The upright shaft that turns a rover's camera head. Heights are from the underside of the roof it passes through, up positive.

- Two 17 x 26 x 5 bearings, at -12 to -7 and -5 to 0. It is pressed in from above.
- Shaft seal for 20 mm, at 1 to 5; the fixed housing ends at 5.
- Gear with a 14 mm bore, at -30 to -12, locked by an M4 set screw at -18. Torque up to 1 N m.
- The head sits on top at 11, in a 38.3 mm socket, with four M3 screws on a 29 mm circle.
- Two 3 mm leads run up the middle; their plugs, 7 x 4 mm, must pass.
- Head: 0.4 kg, so 12 N at 3 g, 50 mm above its seat.
- Outdoors. 40 a year.

The leads settle the bore: a 7 x 4 plug is 8.1 across its corners, so I bore 9 right through. At the 14 mm gear seat that leaves a wall of 2.5, and 1 N m gives only 2 MPa there. So weight decides, and 6061-T6 will do.

It is turned from bar, with seal, bearing and gear seats cut in one chucking so that they run true. The diameters step up toward the top, 14, 17, 20 and 38, so each part slides on from below. The shoulder over the upper bearing is 19.2, which presses on the inner ring alone.

The flange runs from 6 to 11, 1 mm clear of the housing. It centres the head and gives the M3 screws 5 mm of thread. A flat 0.7 deep at -18 takes the set screw, so a burr can't jam the gear; 1.8 of wall remains there. It is anodised, with the fits masked.

The model, in build123d:

```python
"""Pan spindle."""

import math
from build123d import *

PAN_ID = 17
PAN_W = 5
PAN_LOW = -12
PAN_HIGH = -5
PAN_LIP_ID = 20
PAN_LIP_W = 4
PAN_TOP = 5
PAN_BORE = 9
PAN_SEAT = 14
PAN_FLAT = 6.3
SPINDLE_D, SPINDLE_PCD, SPINDLE_TOP = 38, 29, 11
GEAR_Z = -30
SET_Z = -18
SPINDLE_OUT = [(PAN_SEAT / 2 - 0.015, GEAR_Z, 0.5), (PAN_SEAT / 2 - 0.015, PAN_LOW + 0.3), (PAN_ID / 2 + 0.005, PAN_LOW + 0.3, 0.5), (PAN_ID / 2 + 0.005, PAN_HIGH + PAN_W), (9.6, PAN_HIGH + PAN_W),
               (PAN_LIP_ID / 2, PAN_TOP - PAN_LIP_W), (PAN_LIP_ID / 2, PAN_TOP + 1), (SPINDLE_D / 2, PAN_TOP + 1, 0.3), (SPINDLE_D / 2, SPINDLE_TOP, 0.6)]
SPINDLE_IN = [(PAN_BORE / 2, GEAR_Z, 0.5), (PAN_BORE / 2, SPINDLE_TOP, 0.8)]


def chamfered(corners):
    """A closed outline; a third number at a corner breaks it by so much."""
    out = []
    for before, (r, z, *size), after in zip([corners[-1], *corners], corners, [*corners[1:], corners[0]]):
        for other in (before, after) if size else ():
            share = size[0] / math.dist((r, z), other[:2])
            out.append((r + (other[0] - r) * share, z + (other[1] - z) * share))
        out += [] if size else [(r, z)]
    return out


def turned_outline(outside, inside=None):
    """Radius and height round a turned piece: up its outside and down its bore, or down its axis."""
    return chamfered(outside + (inside or [(0, outside[0][1]), (0, outside[-1][1])])[::-1])


def half_section(outside, inside=None):
    with BuildSketch(Plane.XZ) as section:
        Polygon(*turned_outline(outside, inside), align=None)
    return section.sketch


def circle_of(pcd, count, start=0):
    return [(pcd / 2 * math.cos(math.radians(a)), pcd / 2 * math.sin(math.radians(a))) for a in (start + 360 * k / count for k in range(count))]


SPINDLE_BOLTS = circle_of(SPINDLE_PCD, 4, 45)

with BuildPart() as spindle:
    revolve(half_section(SPINDLE_OUT, SPINDLE_IN))
    with Locations(*SPINDLE_BOLTS):  # M3
        Hole(1.5)
    with Locations((PAN_FLAT, 0, SET_Z)):  # flat for the set screw
        Box(2, PAN_SEAT, 6, align=(Align.MIN, Align.CENTER, Align.CENTER), mode=Mode.SUBTRACT)

result = spindle.part
```
